At the foot of each landing leg on a school quadcopter, a tee holds the leg to its skid.

Datum: where the two tube axes cross at right angles.
- Skid: carbon tube, 10 mm outside, passing straight through.
- Leg: carbon tube, 16 mm outside, ending 6 mm above the skid's axis.
- Foam sleeves on the skid begin 24 mm to either side.
- The ground lies 17.5 mm from the skid's axis.
- Landing load: up to 81 N at one sleeve's outer end, 122 mm from the datum.
- Pupils replace either tube with hand tools. Tubes vary slightly in diameter.
- 600 needed each year, for dry use.

One joint has to grip two tubes of different size and let both go again. A slit does that with two screws: it runs from the top down to the skid's bore, so closing it tightens leg and skid together and takes up the tubes' scatter.

The worst landing bends the joint with 81 N x 122 mm = 9.9 N m. The leg therefore sits 28 mm deep, and the skid is held over 38 mm, which still leaves 5 mm to each sleeve. Walls are 2.2 mm round both bores, except between them: the floor under the leg's end is 6 - 5 = 1 mm thick over the top of the skid.

The part is moulded in PA6-GF30. The slit is 1 mm wide at the skid and opens upward, so its core can be drawn. Webs, 3 mm on each side of the middle plane, join leg and skid and carry the M2.5 screws. Hexagonal pockets, 5.1 mm across flats, keep the nuts from turning, so one key is enough.

CAD program (FreeCAD, mm):

```python
"""Tee."""

import math
import FreeCAD as App
import Part
from FreeCAD import Vector


def tan(angle):
    return math.tan(math.radians(angle))


SIDES = (-1, 1)
DRAFT, PIN_DRAFT = 1, 0.6
CLEAR = {2: 2.2, 2.5: 2.7, 3: 3.2}  # screw: clearance hole, ISO 273 fine
NUT_SEAT_W = 5.1
LEG_D = 16
SKID_D = 10
TEE_WALL, TEE_L, TEE_H, TEE_SEAT, TEE_SLIT, TEE_WEB = 2.2, 38, 34, 6, 1, 3
TEE_SCREWS, TEE_BOSS_D, TEE_BOSS_H = [(s * 13.6, 10.4) for s in SIDES], 8.4, 4.9

X_AXIS, Y_AXIS = Vector(1, 0, 0), Vector(0, 1, 0)


def mirrored(points):
    """A whole outline from its half at +y."""
    return [(x, -y) for x, y in points] + points[::-1]


def outline(points):
    return Part.Face(Part.makePolygon([Vector(*p) for p in points + points[:1]]))


def hexagon(x, y, z, width):
    """A closed hexagon, width across its flats, with corners on +y and -y."""
    r = width / 2 / math.cos(math.radians(30))
    angles = [math.radians(30 + 60 * i) for i in range(6)]
    points = [Vector(x + r * math.cos(a), y + r * math.sin(a), z) for a in angles]
    return Part.makePolygon(points + points[:1])


def tee_body():
    """The tee before its seats and its slit are cut: x along the skid, y up the leg, z across the slit."""
    leg, skid, end = LEG_D / 2 + TEE_WALL, SKID_D / 2 + TEE_WALL, TEE_L / 2
    upright = outline([(0, -1), (skid - 1, -1), (leg, TEE_SEAT - 1), (leg, TEE_H - 1), (leg - 1, TEE_H), (0, TEE_H)])
    upright = upright.revolve(Vector(0, 0, 0), Y_AXIS, 360)
    sleeve = outline([(-end, 0), (end, 0), (end, skid - 1), (end - 1, skid), (1 - end, skid), (-end, skid - 1)])
    sleeve = sleeve.revolve(Vector(0, 0, 0), X_AXIS, 360)

    web = [(end - 1.5, skid - 1), (end - 1.5, TEE_SCREWS[0][1] + 3), (leg - 1, TEE_H - 4)]
    web = web + [(-x, y) for x, y in web[::-1]]
    web = outline([(x, y, -TEE_WEB) for x, y in web]).extrude(Vector(0, 0, 2 * TEE_WEB))

    bosses = [Part.makeCone(TEE_BOSS_D / 2, TEE_BOSS_D / 2 - 0.2, TEE_BOSS_H, Vector(x, y, 0)) for x, y in TEE_SCREWS]
    body = upright.multiFuse([sleeve, web] + bosses).removeSplitter()

    for x, y in TEE_SCREWS:
        # pockets that hold the nuts
        pocket = Part.makeLoft([
            hexagon(x, y, TEE_WEB, NUT_SEAT_W),
            hexagon(x, y, TEE_WEB + LEG_D, NUT_SEAT_W + 2 * LEG_D * tan(DRAFT)),
        ], True, True)
        hole = Part.makeCylinder(CLEAR[2.5] / 2, 2 * LEG_D, Vector(x, y, -LEG_D))
        body = body.cut(pocket).cut(hole)
    return body


def tee_skid_seat(length=2 * TEE_L):
    return Part.makeCylinder(SKID_D / 2, length, Vector(-length / 2, 0, 0), X_AXIS)


def tee_leg_seat(top=TEE_H):
    """The leg's seat with its lead-in, and the slit that runs down to the skid."""
    r, wide = LEG_D / 2, TEE_SLIT / 2 + top * tan(PIN_DRAFT)
    seat = outline([(0, TEE_SEAT), (r, TEE_SEAT), (r, TEE_H - 0.5), (r + 0.5, TEE_H), (r + 0.5, top + 1), (0, top + 1)])
    seat = seat.revolve(Vector(0, 0, 0), Y_AXIS, 360)
    slit = outline([(-TEE_L / 2, y, z) for y, z in mirrored([(0, TEE_SLIT / 2), (top, wide)])])
    slit = slit.extrude(Vector(TEE_L, 0, 0))
    return seat.fuse(slit)


result = tee_body().cut(tee_skid_seat()).cut(tee_leg_seat()).removeSplitter()
Part.show(result)
```
